We need a corkscrew-type tool for the end of a drain cable, to bore into soft blockages such as grease and rags and drag them back. It must pass pipes from 32 mm bore up.

It mounts on a steel shank that has a 16 mm shoulder and, in front of it, a plain spigot 10 mm in diameter and 8 mm long. The joint is permanent. In normal running the shank turns clockwise as seen from behind, at 164 rpm, and the tool should pull itself forward. The drive slips only at about 18 N m, so say plainly what your part can stand.

It works in sewage, scrapes on pipe walls and has to follow bends. One goes with each machine, 2,000 a year.

A coil of a single wire bends round corners and holds rags between its turns. I use 2.2 mm stainless 420, coiled soft, furnace brazed to the shank and hardened with it to about 50 HRC.

The first eight turns have a 10.1 mm inside diameter, so the coil slips over the spigot. They are wound at 2.7 mm pitch, which leaves gaps for the braze. The coil then swells to 27.2 mm, almost 5 mm less than the smallest pipe, and tapers back to a narrow nose that finds its way into the blockage. The pitch opens to 5.3 mm toward the nose to let it bite. The helix is right-handed, so clockwise rotation screws it forward. It is about 100 mm long.

Its limit is torque. The wire yields at about 1,400 MPa × 1.05 mm³, or 1.5 N m. In a solid jam it bends long before the drive slips, so it is for soft blockages only.

CAD program (FreeCAD, mm):

```python
"""Bulb auger."""

from math import cos, radians, sin

import FreeCAD as App
import Part
from FreeCAD import Vector

AUGER_WIRE, AUGER_R = 2.2, 6.15
BULB_AUGER = [(8, AUGER_R, 2.7), (6, 7.5, 4.2), (4, 12.5, 5), (6, 6, 5.3)]  # (turns, radius reached, pitch)


def half_turns(zones):
    """(radius, pitch) of each half turn of an auger."""
    halves, r = [], AUGER_R
    for turns, reached, pitch in zones:
        halves += [(round(r + (reached - r) * (k + 1) / (2 * turns), 2), pitch) for k in range(2 * turns)]
        r = reached
    return halves


zones = BULB_AUGER

points, x, z = [Vector(AUGER_R, 0, 0)], AUGER_R, 0
for k, (r, pitch) in enumerate(half_turns(zones)):
    side = (-1) ** k
    points += [Vector(x + side * r * (cos(radians(a)) - 1), side * r * sin(radians(a)), z + pitch * a / 360) for a in range(30, 181, 30)]
    x, z = points[-1].x, points[-1].z

curve = Part.BSplineCurve()
curve.interpolate(points)
path = curve.toShape()
profile = Part.Wire(Part.Circle(points[0], path.tangentAt(path.FirstParameter), AUGER_WIRE / 2).toShape())
coil = Part.Wire(path).makePipeShell([profile], True, True)

result = coil
Part.show(result)
```
